From a 20 mm elbow pin, this part of a robot arm reaches 820 mm forward to a tilting wrist and 200 mm back to a second 20 mm pin, where a link pulls with up to 6.1 kN; the bending moment at the elbow peaks at 880 N m. The links' ears begin 66 mm either side of the middle at both pins. The wrist reaches up to 51.4 mm either side of the middle over its sprockets, has a 15 mm shaft 128 mm long across it, is slid in ready built, and turns in two removable bearing cups with 40 mm spigots, each held by four M4 screws on a 52 mm circle. Two roller-chain loops, 64 mm high, run inside 43 mm off the middle from the rear pin to the wrist, and each has a turnbuckle about 140 mm ahead of the elbow that fitters must reach from below. Their sprockets on the rear pin make a stack 98 mm wide with its side play, which turns between the arm's cheeks, and two more chains run down from it, 25 mm off the middle. A sensor tube, 172 mm wide and 148 high inside, with sides of 74 mm radius, surrounds the front. Weld fume; 300 a year.

The chains need a hollow beam, and pins and wrist need bosses on it; the hatch's M4 screws hold in the 6 mm floor. That is a casting with one core, in A356 to spare the drives.

The section is 122 mm wide and 88 high with 6 mm walls, and its rounded corners clear the tube's sides by nearly 14 mm. Bosses bring the outside to ±62 mm at the pins, which leaves 4 mm to the ears.

The weakest place is the hatch under the turnbuckles, 96 × 84 mm, where the floor is nearly gone. There the moment is still about 800 N m, and the remaining channel section takes it at about 33 MPa.

The nose is a fork. An 18 mm slot runs from each bearing hole to the tip, so the finished wrist slides in from the front and the cups then close round it. The tail is open above and below for the rear sprockets and chains. After casting, pin holes are reamed and boss faces machined, with stock of 1.5 mm at a boss's rim and about 3 mm in its middle.

The model, in FreeCAD:

```python
"""Forearm."""

import math
import FreeCAD as App
import Part
from FreeCAD import Vector

CENTRE = [(0, 0)]


def polar(radius, angle):
    return radius * math.cos(math.radians(angle)), radius * math.sin(math.radians(angle))


def circle(diameter, count, start=0):
    return [polar(diameter / 2, start + 360 * k / count) for k in range(count)]


def corners(u, v, at=(0, 0)):
    return [(at[0] + a * u, at[1] + b * v) for a, b in ((1, 1), (-1, 1), (-1, -1), (1, -1))]


def up(z):
    return App.Placement(Vector(0, 0, z), App.Rotation())


def down(y, z):
    """An underside; its x is the piece's."""
    return App.Placement(Vector(0, y, z), App.Rotation(Vector(1, 0, 0), 180))


def flank(x, y, side):
    """A side face at x, looking to +x or -x, with its origin on a pivot; its x runs to the nose."""
    turn = App.Rotation(Vector(0, -1, 0), Vector(0, 0, -side), Vector(side, 0, 0), "ZXY")
    return App.Placement(Vector(x, y, 0), turn)


FOREARM = 820
LEVER = 200  # from the elbow back to the rear pin
DRAFT = 1.5
SLOPE = math.tan(math.radians(DRAFT))
STOCK = 3  # about so much in the middle of a machined boss face, and half of it at the rim
PRINT = 30  # length of a core print
LEAD_IN = 0.6
BOSS_FACE = 62
PIN_D = 20
ARM_HALF, ARM_HIGH, ARM_WALL, ARM_CORNER, ARM_END_R = 61, 44, 6, 12, 43
NOSE_GAP, TAIL_GAP, IDLER_FACE = 55, 92, 49
ARM_HATCH, ARM_HATCH_SPOTS = (96, 84, -120), corners(30, 51)  # width, length, middle: under both turnbuckles, behind the sensor tube
CUP_D = 40
CUP_FLANGE = 62
NOSE_SLOT = 18
ARM_PADS = [(LEVER, 48), (0, 48), (-FOREARM, CUP_FLANGE + 2)]  # y, diameter
ARM_PINS = [flank(BOSS_FACE, y, 1) for y in (0, LEVER)]
ARM_NOSE = [flank(side * BOSS_FACE, -FOREARM, side) for side in (-1, 1)]
ARM_TOOLING = [(0, ARM_HATCH[2]), (0, 104), (0, 160)]


def section(y, length, half, low, high, corner):
    """A casting's section, widest on the parting line and drafted to both sides of it, run from y towards the nose."""
    a, b = half - SLOPE * abs(low), half - SLOPE * high
    points = [(half, 0), (b, high), (-b, high), (-half, 0), (-a, low), (a, low), (half, 0)]
    face = Part.Face(Part.makePolygon([Vector(x, y, z) for x, z in points]))
    bar = face.extrude(Vector(0, -length, 0))
    edges = [e for e in bar.Edges if e.BoundBox.YLength > 1 and abs(e.CenterOfMass.z) > 1]
    return bar.makeFillet(corner, edges)


def slab(u0, u1, v0, v1, corner, z):
    """A rectangle with rounded corners at height z."""
    a0, a1, b0, b1 = u0 + corner, u1 - corner, v0 + corner, v1 - corner
    axis = Vector(0, 0, 1)
    return Part.Wire([
        Part.makeLine(Vector(a0, v0, z), Vector(a1, v0, z)),
        Part.makeCircle(corner, Vector(a1, b0, z), axis, 270, 360),
        Part.makeLine(Vector(u1, b0, z), Vector(u1, b1, z)),
        Part.makeCircle(corner, Vector(a1, b1, z), axis, 0, 90),
        Part.makeLine(Vector(a1, v1, z), Vector(a0, v1, z)),
        Part.makeCircle(corner, Vector(a0, b1, z), axis, 90, 180),
        Part.makeLine(Vector(u0, b1, z), Vector(u0, b0, z)),
        Part.makeCircle(corner, Vector(a0, b0, z), axis, 180, 270),
    ])


def drafted(u0, u1, v0, v1, corner, z, height):
    """A slab that narrows from z by the draft; a negative height goes down."""
    t = abs(height) * SLOPE
    return Part.makeLoft([slab(u0, u1, v0, v1, corner, z), slab(u0 + t, u1 - t, v0 + t, v1 - t, corner - t, z + height)], True, True)


def pad(face, diameter, depth):
    """A boss that stands out to a face with its machining stock, as a shallow cone for draft."""
    r = diameter / 2
    rim = STOCK - 1.5
    boss = Part.makeCone(r + 3, r, depth + rim, Vector(0, 0, -depth))
    boss = boss.fuse(Part.makeCone(r, 0, 2 * r * SLOPE, Vector(0, 0, rim)))
    return boss.transformed(face.toMatrix())


def face_off(face, diameter, stock=3 * STOCK):
    return Part.makeCylinder(diameter / 2, stock).transformed(face.toMatrix())


def drill(face, spots, d, depth):
    """Like holes that start on a face and run against its normal, carried on past curved faces."""
    past = 1.5
    return [Part.makeCylinder(d / 2, depth + past + 1, Vector(u, v, -depth - past)).transformed(face.toMatrix()) for u, v in spots]


def lead_in(face, d):
    return Part.makeCone(d / 2, d / 2 + LEAD_IN, LEAD_IN, Vector(0, 0, -LEAD_IN)).transformed(face.toMatrix())


def forearm_outside():
    body = section(LEVER + ARM_HIGH, FOREARM + LEVER + 2 * ARM_HIGH, ARM_HALF, -ARM_HIGH, ARM_HIGH, ARM_CORNER)
    x = -2 * ARM_HALF
    for y, s in ((LEVER, 1), (-FOREARM, -1)):
        arc = Part.Arc(Vector(x, y, ARM_END_R), Vector(x, y + s * ARM_END_R, 0), Vector(x, y, -ARM_END_R)).toShape()
        rest = Part.makePolygon([
            Vector(x, y, -ARM_END_R),
            Vector(x, y - s * 40, -ARM_HIGH - 1),
            Vector(x, y + s * 60, -ARM_HIGH - 1),
            Vector(x, y + s * 60, ARM_HIGH + 1),
            Vector(x, y - s * 40, ARM_HIGH + 1),
            Vector(x, y, ARM_END_R),
        ])
        body = body.cut(Part.Face(Part.Wire([arc] + rest.Edges)).extrude(Vector(4 * ARM_HALF, 0, 0)))
    pads = [pad(flank(side * BOSS_FACE, y, side), d, BOSS_FACE - ARM_HALF + 3) for y, d in ARM_PADS for side in (-1, 1)]
    return body.fuse(pads).removeSplitter()


def forearm_room():
    half, high, reach = ARM_HALF - ARM_WALL, ARM_HIGH - ARM_WALL, ARM_HIGH + PRINT
    wide, long, middle = ARM_HATCH
    room = section(LEVER, FOREARM + LEVER, half - 0.2, -high, high, 5)
    room = room.fuse([
        drafted(-half, half, -FOREARM - reach, NOSE_GAP - FOREARM, 8, 0, reach),
        drafted(-half, half, -FOREARM - reach, NOSE_GAP - FOREARM, 8, 0, -reach),
        drafted(-half, half, LEVER - 20, LEVER + reach, 8, 0, reach),
        drafted(-half, half, TAIL_GAP, LEVER + reach, 8, 0, -reach),
        drafted(-wide / 2, wide / 2, middle - long / 2, middle + long / 2, 8, 1 - high, -PRINT - ARM_WALL),
    ]).removeSplitter()
    for side in (-1, 1):
        room = room.cut(pad(flank(side * IDLER_FACE, LEVER, -side), 34, ARM_HALF - IDLER_FACE - 3))
    return room


arm = forearm_outside().cut(forearm_room())
for y, d in ARM_PADS:
    for side in (-1, 1):
        arm = arm.cut(face_off(flank(side * BOSS_FACE, y, side), 2 * d))
arm = arm.cut(Part.makeBox(3 * BOSS_FACE, 2 * ARM_END_R, NOSE_SLOT, Vector(-1.5 * BOSS_FACE, -FOREARM - 2 * ARM_END_R, -NOSE_SLOT / 2)))
arm = arm.cut(Part.makeBox(2 * IDLER_FACE, 44, 44, Vector(-IDLER_FACE, LEVER - 22, -22)))

holes = []
for face in ARM_PINS:
    holes += drill(face, CENTRE, PIN_D, 2 * BOSS_FACE)  # pivot pin
for face in ARM_NOSE:
    holes += drill(face, CENTRE, CUP_D, BOSS_FACE - ARM_HALF + ARM_WALL + 1)  # bearing cup
    holes += drill(face, circle(52, 4, 45), 4, BOSS_FACE - ARM_HALF + ARM_WALL + 1)  # cup screws
holes += drill(down(ARM_HATCH[2], -ARM_HIGH), ARM_HATCH_SPOTS, 4, ARM_WALL + 1)  # hatch
holes += drill(up(ARM_HIGH), ARM_TOOLING, 6.6, ARM_WALL)  # tooling holes
arm = arm.cut(holes)
arm = arm.cut([lead_in(face, CUP_D) for face in ARM_NOSE] + [lead_in(face, PIN_D) for face in ARM_PINS])

result = arm.removeSplitter()
Part.show(result)
```
